Design a motor arm for a quadcopter that crashes often; 4,000 are needed a year. Take the motor axis as origin, with x outward along the arm. The motor, up to 29 mm across, sits on top. It is held from below by M3 screws on circles of 16 to 19 mm, at 45 degrees to the arm, and its shaft clip, 7 mm across, stands 3 mm below its base. Two M3 screws at (-86.2, 0) and (-93.5, -1.2) clamp the root between flat plates that end at x = -77. The frame's centre is at (-107.4, -3.5), with a 3 mm hole to keep clear. From there, two upright planes run outward at 35.6 degrees to the arm on the -y side and 54.4 degrees on the +y side; the neighbouring arms lie beyond them. Thrust is 14 N upward and may move the motor 0.5 mm. A crash brings 150 N sideways.

Stiffness at low mass calls for carbon-epoxy sheet, routed under the shop's phenolic laminate grade. At 5.5 mm thick and 9 mm mean width, the arm bends 14 x 77³ / (3 x 50,000 x 125) = 0.34 mm. The shank tapers from 11 mm at the root to about 8 mm behind the motor, as the bending moment falls.

The root flares and is cut along both planes, so it butts on its neighbours on faces 10.8 and 4.8 mm long. The 3.1 mm screw holes alone would let the motor swing by over a millimetre. The point is cut back from the centre hole.

Four radial slots, 3.2 mm wide, take screws 15 to 19 mm apart. The clip gets a blind pocket, 7.5 mm across and 3.5 deep, which leaves a 2 mm floor. A toe reaches 20.6 mm past the axis to meet the ground before the motor does, with an eye in it to save mass. The upper edge has a 0.6 mm chamfer.

CAD program (FreeCAD, mm):

```python
"""Arm A. Rear left and front right arm."""

import math
import FreeCAD as App
import Part
from FreeCAD import Vector

ARM_THICK = 5.5
WHEELBASE = 215
MOTOR_BEARING = 37.5  # at the frame's centre, from the frame's own x axis, which runs across the body
STACK = 30.5  # 30.5 x 30.5 flight controller pattern, M3
MINI_STACK = 20  # 20 x 20 flight controller pattern, M3
QUADRANTS = [(1, 1), (-1, 1), (-1, -1), (1, -1)]
STACK_HOLES = [(sx * STACK / 2, sy * STACK / 2) for sx, sy in QUADRANTS]
MINI_STACK_HOLES = [(sx * MINI_STACK / 2, sy * MINI_STACK / 2) for sx, sy in QUADRANTS]
Z = Vector(0, 0, 1)
MOTOR = App.Rotation(Z, MOTOR_BEARING).multVec(Vector(WHEELBASE / 2, 0, 0))
ARM_RUN = MOTOR - Vector(*STACK_HOLES[0], 0)  # the arm's centre line, from its stack screw to its motor
ARM_ANGLE = math.degrees(math.atan2(ARM_RUN.y, ARM_RUN.x))
ROOT_FLARE = [(-110, 10, 0), (-94, 5.5, 10)]
ROOT_TIP = 2.3  # the point is cut back from the centre hole
ARM_OUTLINE = [*ROOT_FLARE, (-24, 4.05, 60), (-14, 4.8, 9), (-7.3, 11.1, 4), (1.5, 8.5, 18), (7.7, 9.9, 3), (13.5, 6.4, 20), (20.6, 3.3, 4.6)]
ARM_HOLE = 3.1
ARM_EDGE = 0.6  # chamfer round the upper edge; the lower one is broken by tumbling
MOTOR_SLOT_W = 3.2
MOTOR_SLOT_SPAN = (15, 19)  # takes the 16 x 16 and 16 x 19 M3 motor patterns
CLIP_POCKET_D, CLIP_POCKET_DEPTH = 7.5, 3.5  # clears the clip on the motor's shaft
GUARD_EYE = [(12.5, 2.8), (15.3, 2.4)]  # place and radius of each end


def rounded(corners):
    """A polygon whose corners are rounded, each by its own radius."""
    points = [Vector(x, y, 0) for x, y, _ in corners]
    bends = []
    for i, (_, _, radius) in enumerate(corners):
        corner = points[i]
        back = (points[i - 1] - corner).normalize()
        ahead = (points[(i + 1) % len(points)] - corner).normalize()
        half = back.getAngle(ahead) / 2
        reach = radius / math.tan(half)
        middle = corner + (back + ahead).normalize() * (radius / math.sin(half) - radius)
        bends.append((corner + back * reach, middle, corner + ahead * reach))
    edges = []
    for i, (start, middle, end) in enumerate(bends):
        edges.append(Part.LineSegment(bends[i - 1][2], start).toShape())
        if corners[i][2]:
            edges.append(Part.Arc(start, middle, end).toShape())
    return Part.Face(Part.Wire(edges))


def on_arm(x, y):
    """A point of the frame, as the rear left arm sees it."""
    return App.Rotation(Z, -ARM_ANGLE).multVec(Vector(x, y, 0) - MOTOR)


def slot(ends):
    """A cutter along x with round ends, given the place and radius of each."""
    (eye_x, eye_r), (tip_x, tip_r) = ends
    lean = math.asin((eye_r - tip_r) / (tip_x - eye_x))
    flank = Vector(math.sin(lean), math.cos(lean), 0)
    twin = Vector(flank.x, -flank.y, 0)
    eye, tip = Vector(eye_x, 0, 0), Vector(tip_x, 0, 0)
    wire = Part.Wire([
        Part.LineSegment(eye + flank * eye_r, tip + flank * tip_r).toShape(),
        Part.Arc(tip + flank * tip_r, Vector(tip_x + tip_r, 0, 0), tip + twin * tip_r).toShape(),
        Part.LineSegment(tip + twin * tip_r, eye + twin * eye_r).toShape(),
        Part.Arc(eye + twin * eye_r, Vector(eye_x - eye_r, 0, 0), eye + flank * eye_r).toShape(),
    ])
    return Part.Face(wire).extrude(Z * ARM_THICK)


quadrant = [(0, ROOT_TIP), (ROOT_TIP, 0), (WHEELBASE, 0), (0, WHEELBASE)]
near, far = (span / 2 for span in MOTOR_SLOT_SPAN)

outline = rounded(ARM_OUTLINE + [(x, -y, radius) for x, y, radius in reversed(ARM_OUTLINE)])
bounds = Part.Face(Part.makePolygon([on_arm(*corner) for corner in quadrant + quadrant[:1]]))
arm = outline.extrude(Z * ARM_THICK).common(bounds.extrude(Z * ARM_THICK))
arm = arm.makeChamfer(ARM_EDGE, [e for e in arm.Edges if e.CenterOfMass.z > ARM_THICK - 0.01])

motor_slot = slot([(near, MOTOR_SLOT_W / 2), (far, MOTOR_SLOT_W / 2)])
cutters = [motor_slot.rotated(Vector(0, 0, 0), Z, angle) for angle in (45, 135, 225, 315)]
cutters.append(slot(GUARD_EYE))
for hole in (STACK_HOLES[0], MINI_STACK_HOLES[0]):
    cutters.append(Part.makeCylinder(ARM_HOLE / 2, ARM_THICK, on_arm(*hole)))
cutters.append(Part.makeCylinder(CLIP_POCKET_D / 2, CLIP_POCKET_DEPTH, Vector(0, 0, ARM_THICK - CLIP_POCKET_DEPTH)))

result = arm.cut(cutters)
Part.show(result)
```
